A robot fish's tail blade stands at right angles to the flat web of a metal yoke. Two equal parts, one on each side, hold it there. Please design that part.

Take the corner where the web meets the blade's side as the datum. The blade's root is acrylic, 3 mm thick in all, with three 4 mm holes 9 mm from the web, 18 mm apart up the blade. The web has two M3 threads for each part, 9 mm from the blade's side, 9 mm above and below the middle blade hole. The tail servo can put 3 N·m into the joint, to either side, thousands of times an hour. The acrylic cracks if it is pinched at a point. Blades break now and then and are changed at the pool. It all works in fresh water. Two a year.

Two flat faces at a right angle are what aluminium angle already offers, so the part is sawn from 15 × 15 × 2 mm stock in 6063-T6, drilled and anodised. Nothing needs bending or milling.

It is 48 mm long, which leaves 6 mm beyond the outer blade holes and spreads the grip along the root. One leg has three 3.4 mm holes for the blade, the other two for the web, all 9 mm from the corner.

Under load one part presses on the web at its corner, 9 + 3 = 12 mm from the other part's screws, so 3 N·m pulls those with 250 N, or 125 N per screw. Over the 7 mm from screw to upright leg this bends the foot with 250 × 7 / 32 = 55 MPa, below the 70 MPa or so that this alloy bears under repeated load. To change a blade, only its three screws come out.

The part in OpenSCAD (millimetres):

```openscad
// Tail clamp.

$fn = 96;

CLEAR_3 = 3.4;
ANGLE_LEG = 15;
ANGLE_T = 2;
ANGLE_L = 48;
ANGLE_HOLE = 9;
ANGLE_PITCH = 18;
eps = 0.01;

// A hole up through the thickness of a leg.
module hole(d, depth) {
    translate([0, 0, -eps])
        cylinder(d = d, h = depth + 2 * eps);
}

module blade_holes() {
    for (k = [-1, 0, 1])
        translate([ANGLE_HOLE, 0, k * ANGLE_PITCH])
            rotate([-90, 0, 0])
                hole(CLEAR_3, ANGLE_T);
}

module angle_foot_holes() {
    for (k = [-1, 1])
        translate([0, ANGLE_HOLE, k * ANGLE_PITCH / 2])
            rotate([0, 90, 0])
                hole(CLEAR_3, ANGLE_T);
}

module angle() {
    difference() {
        linear_extrude(height = ANGLE_L, center = true)
            union() {
                square([ANGLE_LEG, ANGLE_T]);
                square([ANGLE_T, ANGLE_LEG]);
            }
        blade_holes();
        angle_foot_holes();
    }
}

angle();
```
